The elbow motor of a welding robot sits in a round housing, and its brake stands out through the open end; a cover has to close the gap round it against spatter and dust. The housing's end face is 170 mm across with an opening of 152 mm, and has four M4 threads on a circle of 161 mm. The brake is an octagon 88 mm across flats with rounded corners, on the same axis, and a cable box, whose corners reach 48.3 mm from that axis, begins 18 mm above the face. The plugs of the motor's two leads stand out from the side of that box, beyond its corners. The cover goes on over box and brake once the motor is in, before these plugs; make 1,200 a year.

The gap to close is a ring between a round housing and a nearly round brake, so the cover is a body of revolution. Spinning a laser-cut blank of DC01 over a mandrel forms it in one piece, and 1,200 a year do not call for press tools. Steel stands up to spatter.

The rim lies flat on the housing out to 170 mm diameter. Inside the rim the sheet, 1.2 mm thick, rises in a cone of about 47° to a flat collar. Bends of 5 mm radius suit spinning and leave the rim flat from about 152 mm diameter outward, just enough for the M4 button heads on their 161 mm circle.

The collar's top is 16.2 mm above the face, below the cable box. Its bore of 98 mm slips over the box's corners with 0.7 mm to spare. That leaves 5 mm at the brake's flats and less at its corners, so the cover stops most spatter and coarse dirt but does not seal: dust and drops of spatter 1 or 2 mm across still get through. As drawn it thus misses the brief. A self-adhesive strip of closed-cell silicone sponge, 15 mm wide and 10 mm thick, must be added: it is wound round the brake before the cover goes on, flush with the brake's end 18 mm above the face. It reaches at least 54 mm from the axis, 5 mm beyond the edge of the bore, and the collar's underside, 15 mm above the face, presses it down by 3 mm all round and so shuts the slit.

CAD program (build123d, mm):

```python
"""U motor cover."""

import math
from collections import namedtuple
from build123d import *

UP = (Align.CENTER, Align.CENTER, Align.MIN)
DOWN = (Align.CENTER, Align.CENTER, Align.MAX)
WAY = {"+X": (1, 0, 0), "-X": (-1, 0, 0), "+Y": (0, 1, 0), "-Y": (0, -1, 0), "+Z": (0, 0, 1), "-Z": (0, 0, -1)}
PIPE_1_8 = 9.728
Holes = namedtuple("Holes", "side level at d depth tapped recess frame slots", defaults=(False, None, Location(), 0))


def polar(radius, angle, centre=(0, 0)):
    return centre[0] + radius * math.cos(math.radians(angle)), centre[1] + radius * math.sin(math.radians(angle))


def ring(diameter, count, start=0, centre=(0, 0)):
    return [polar(diameter / 2, start + 360 * k / count, centre) for k in range(count)]


def corners(width, height, centre=(0, 0)):
    return [(centre[0] + a * width / 2, centre[1] + b * height / 2) for a, b in ((1, 1), (-1, 1), (-1, -1), (1, -1))]


def zero_mark(side, level, spot, frame=Location(), depth=2):
    """A dimple on each side of a joint; the two line up at the axis's zero, which tells the encoder its turn"""
    return Holes(side, level + 0.5 * sum(WAY[side]), [spot], 2, depth, frame=frame)


ELBOW_OFFSET = 125
RANGE = {"S": (-170, 170), "L": (-90, 155), "U": (-85, 160), "R": (-180, 180), "B": (-135, 135), "T": (-360, 360)}
OVERRUN = 0.5  # S, L and U meet their stops this far beyond the range
STOP_AT = {a: (RANGE[a][0] - OVERRUN, RANGE[a][1] + OVERRUN) for a in "SLU"}
SLOT_PLAY = 2  # a dowel's slot is this much longer than wide
MOTOR_PILOT = 95
MOTOR_PCD = 130
WELL_DEPTH, CARRIER_FACE, CARRIER_RECESS, CARRIER_PCD = 16, 30, 3, 76
INPUT_SEAL, INPUT_PASSAGE = (30, 40, 7), 35
OUTLET_R = 23.5
OUTLET_DEPTH = 25
OUTLET_D = 6
Cycloid = namedtuple("Cycloid", "carrier body flange pcd carrier_screw case_screw module pinion wheel screws first_screw dowels")
SIZE_25 = Cycloid(96, 112, 136, 124, 8, 6, 0.8, 18, 54, 10, 4, 0)  # 120 to 1
CARRIER_DOWEL, CARRIER_DOWEL_PCD, CARRIER_DOWEL_ANGLE = (8, 20), 84, 72  # ISO 8734
CLEARANCE = {3: 3.4, 4: 4.5, 5: 5.5, 6: 6.6, 8: 9, 10: 11, 16: 18}


def drive_seat(axis, face, centre, size, outlet):
    """The wall between a main motor and its reducer's carrier"""
    motor, back, turn = "+" + axis, "-" + axis, -90 * (axis == "X")
    return dict(
        well=Holes(motor, face, [centre], MOTOR_PILOT, WELL_DEPTH),
        recess=Holes(back, face - CARRIER_FACE - CARRIER_RECESS, [centre], size.carrier, CARRIER_RECESS),
        seal=Holes(back, face - CARRIER_FACE, [centre], INPUT_SEAL[1], INPUT_SEAL[2] + 0.5),
        passage=Holes(back, face - CARRIER_FACE, [centre], INPUT_PASSAGE, CARRIER_FACE - WELL_DEPTH),
        grease_way=Holes(back, face - CARRIER_FACE, [polar(OUTLET_R, outlet, centre)], 4, CARRIER_FACE - OUTLET_DEPTH),
        carrier=Holes(back, face - CARRIER_FACE, ring(CARRIER_PCD, size.screws, size.first_screw + turn, centre), CLEARANCE[size.carrier_screw], CARRIER_FACE - WELL_DEPTH),
        dowel=Holes(back, face - CARRIER_FACE, ring(CARRIER_DOWEL_PCD, size.dowels, CARRIER_DOWEL_ANGLE + turn, centre), CARRIER_DOWEL[0] + 0.03, CARRIER_FACE - WELL_DEPTH, slots=size.dowels))


def passage(port, to, d=OUTLET_D):
    """The drilling that goes on from the end of a plug's thread to this level"""
    level = port.level - math.copysign(port.depth, port.level - to)
    return Holes(port.side, level, port.at, d, abs(level - to))


STOP_PIN = (20, 65)
STOP_SEAT = (19.99, 33)
STOP_BOSS_R = 25
CAP_HOLE = 20
CAP_D = 28
U_MOTOR_X = -5
U_MARK = Rot(20, 0, 0)
U_STOP_R, U_STOP_ANGLE = 114, 90 + sum(STOP_AT["U"]) / 2  # the elbow's pad stands in the middle of the angle that the lower arm never reaches
BARREL_X = (-70, 84)
NOSE_Y, TAIL_Y = -138, 150
WEB_X = 52
PASSAGE, PASSAGE_D = (82, 72), 32  # the harness crosses the housing here, and its motor plugs pass
ELBOW_HATCH_AT = (52, 131)
ELBOW_HATCH_X = -66
LINER_D = 80
LINER_GRIP = 0.08
COIL_LUG_X = (-50, -37)
BRANCH_SEAT_X = 42
TABLE_Y = -52
TABLE_Z = 184
TABLE_SCREWS = (52, 72)
BUFFER_PAD, BUFFER_PAD_X = (94, 120), 64
R_BEARING, R_BEARING_Y = (60, 90, 13), -136
R_AXIS_AT = (0, ELBOW_OFFSET)
R_RING_PCD, R_TAIL_PCD = 101, 88
U_STOP, U_STOP_X = polar(U_STOP_R, U_STOP_ANGLE), -100
U_STOP_SEAT = (STOP_PIN[0] - 0.03, STOP_SEAT[1])  # tighter than in iron, so that the warm aluminium still grips the pin
U_OUTLET_ANGLE = 126
U_OUTLET = (U_MOTOR_X - OUTLET_DEPTH, polar(OUTLET_R, U_OUTLET_ANGLE)[1])
R_PORT_Y = R_BEARING_Y + R_BEARING[2] / 2  # on the grease groove of the bearing's outer ring
ELBOW_HOLES = dict(
    drive_seat("X", U_MOTOR_X, (0, 0), SIZE_25, U_OUTLET_ANGLE),
    motor=Holes("-X", U_MOTOR_X - 18, ring(MOTOR_PCD, 4, 45), 8, 18, True),
    guard=Holes("-X", BARREL_X[0], ring(157, 4, 85), 4, 10, True),
    cover=Holes("+X", BARREL_X[1], ring(161, 4, 45), 4, 9, True),
    way_in=Holes("-X", 2 - WEB_X, [PASSAGE], PASSAGE_D, 10, recess=(PASSAGE_D + 6, 14)),
    way_out=Holes("+X", WEB_X - 2, [PASSAGE], PASSAGE_D, 10, recess=(PASSAGE_D + 6, 14)),
    hatch=Holes("-X", ELBOW_HATCH_X, corners(118, 50, ELBOW_HATCH_AT), 4, 8, True),
    coil_clip=Holes("-X", COIL_LUG_X[0], [(10, ELBOW_OFFSET)], 5, COIL_LUG_X[1] - COIL_LUG_X[0], True),
    branch_clip=Holes("-X", BRANCH_SEAT_X, [(PASSAGE[0] - 19, ELBOW_OFFSET - 18)], 5, 10, True),
    bracket=Holes("+X", BUFFER_PAD_X, [(BUFFER_PAD[0], BUFFER_PAD[1] + z) for z in (-10, 10)], 6, 15, True),
    r_inlet=Holes("+X", 48, [(R_PORT_Y, ELBOW_OFFSET - 25)], 6, 7.6, True, (12, 8)),
    r_outlet=Holes("+X", 55, [(R_PORT_Y, ELBOW_OFFSET - 7)], 6, 7.6, True, (12, 8)),
    vent=Holes("+X", 61, [(0, ELBOW_OFFSET + 4)], 6, 8, True, (12, 5)),
    bearing=Holes("-Y", NOSE_Y, [R_AXIS_AT], R_BEARING[1], 15),
    throat=Holes("-Y", NOSE_Y, [R_AXIS_AT], LINER_D - LINER_GRIP, 22),
    ring=Holes("-Y", NOSE_Y, ring(R_RING_PCD, 8, 0, R_AXIS_AT), 4, 10, True),
    tail_bore=Holes("+Y", TAIL_Y, [R_AXIS_AT], 72, 18),
    tail=Holes("+Y", TAIL_Y, ring(R_TAIL_PCD, 4, 0, R_AXIS_AT), 5, 12, True),
    table=Holes("+Z", TABLE_Z, corners(*TABLE_SCREWS, (0, TABLE_Y)), 6, 17, True),
    pad=Holes("-X", U_STOP_X, [U_STOP], *U_STOP_SEAT, recess=(2 * STOP_BOSS_R, 3)),
    mark=zero_mark("+Y", 85, (BARREL_X[0] + 5, 0), U_MARK),
    cap=Holes("-Y", -108, [U_OUTLET], CAP_HOLE, 20, recess=(CAP_D + 4, 14)),
    outlet=Holes("-Y", -88, [U_OUTLET], PIPE_1_8, 15, True))  # under the cap
ELBOW_HOLES |= dict(drilling=passage(ELBOW_HOLES["outlet"], polar(OUTLET_R, U_OUTLET_ANGLE)[0]), r_way_in=passage(ELBOW_HOLES["r_inlet"], 35, 3), r_way_out=passage(ELBOW_HOLES["r_outlet"], 43, 3))
MOTOR_COVER, MOTOR_COVER_T, MOTOR_COVER_BEND = [(49, 15), (60, 15), (74, 0), (85, 0)], 1.2, 5  # its inside as radius and height
MOTOR_COVER_HOLES = Holes("+Z", MOTOR_COVER_T, ELBOW_HOLES["cover"].at, CLEARANCE[4], MOTOR_COVER_T)


def places(holes, lift=0):
    """The mouth of each hole, lifted off its face, with z pointing out."""
    out, k = Vector(WAY[holes.side]), "XYZ".index(holes.side[1])
    return [holes.frame * Plane(Vector(*p[:k], holes.level, *p[k:]) + out * lift, z_dir=out).location for p in holes.at]


def dowel_slots(pair):
    mouths = [place.position for place in places(pair)]
    with BuildSketch(mode=Mode.PRIVATE) as slot:
        SlotCenterToCenter(SLOT_PLAY, pair.d)
    for mouth in mouths[:pair.slots]:
        extrude(Plane(mouth, x_dir=mouths[1] - mouths[0], z_dir=WAY[pair.side]) * slot.sketch, -pair.depth, mode=Mode.SUBTRACT)


def drill(*sets):
    for pair in (holes for holes in sets if holes.slots):
        dowel_slots(pair)
    for holes in (holes for holes in sets if holes.at[holes.slots:]):
        with Locations(*places(holes)[holes.slots:]):
            if holes.recess:
                Cylinder(holes.recess[0] / 2, holes.recess[1], align=UP, mode=Mode.SUBTRACT)
            Cylinder(holes.d / 2, holes.depth, align=DOWN, mode=Mode.SUBTRACT)


def motor_cover_inside():
    with BuildLine(mode=Mode.PRIVATE) as inside:
        FilletPolyline(*MOTOR_COVER, radius=MOTOR_COVER_BEND)
    return inside.wire()


with BuildPart() as cover:
    with BuildSketch(Plane.XZ):
        add(Face(motor_cover_inside().offset_2d(MOTOR_COVER_T, side=Side.LEFT)))
    revolve(axis=Axis.Z)
    drill(MOTOR_COVER_HOLES)

result = cover.part
```
